Could you do the lid for the service opening in the side of the robot's arm? Fitters open it to reach a cable clamp and an earth screw.

The opening is 117 × 71 mm with rounded corners, in a flat machined pad of 150 × 100 mm with 12 mm corners. Six M4 threads, 14 mm deep, are at (±64, ±42) and (0, ±42) from the centre. Nothing may stand into the opening, as the leads lie close under it. Sealant goes between lid and pad.

Expect a fitter's knee or a dropped tool: take 500 N in the middle. The arm works in spatter and grinding dust. One to a robot, 300 a year.

A flat plate is enough, since nothing may reach inward and the sealant does the sealing. I choose S235 sheet of 3.04 mm. Taken as a strip that spans the opening's 71 mm, 500 N in the middle gives 500 × 71 / 4 = 8,900 N mm, and 8,900 / (117 × 3.04² / 6) = 49 MPa. The knee won't leave a dent.

The outline is 148 × 98 mm with 11 mm corners, 1 mm inside the pad all round, so no edge sticks out to catch on a fixture. It laps the opening by 13 mm or more. The six holes are 4.5 mm, and the two in the middle of the long sides hold the plate down on the sealant there.

The part is laser cut in one pass, tumbled, because it is handled with bare hands, and painted.

The part in FreeCAD (millimetres):

```python
"""Arm hatch."""

import FreeCAD as App
import Part
from FreeCAD import Vector

SHEET = 3.04
CLEARANCE = {3: 3.4, 4: 4.5, 5: 5.5, 6: 6.6, 8: 9, 10: 11, 12: 13.5, 16: 17.5}
ARM_HATCH = (150, 100)


def corners(size):
    return [(i * size[0] / 2, j * size[1] / 2) for i, j in ((-1, -1), (1, -1), (1, 1), (-1, 1))]


ARM_HATCH_BOLTS = corners((128, 84)) + [(0, -42), (0, 42)]


def arm_hatch_blank():
    length, width = ARM_HATCH[0] - 2, ARM_HATCH[1] - 2
    blank = Part.makeBox(length, width, SHEET, Vector(-length / 2, -width / 2, 0))
    blank = blank.makeFillet(11, [e for e in blank.Edges if e.BoundBox.ZLength > SHEET / 2])
    holes = [Part.makeCylinder(CLEARANCE[4] / 2, SHEET + 2, Vector(x, y, -1)) for x, y in ARM_HATCH_BOLTS]
    return blank.cut(holes)


result = arm_hatch_blank()
Part.show(result)
```
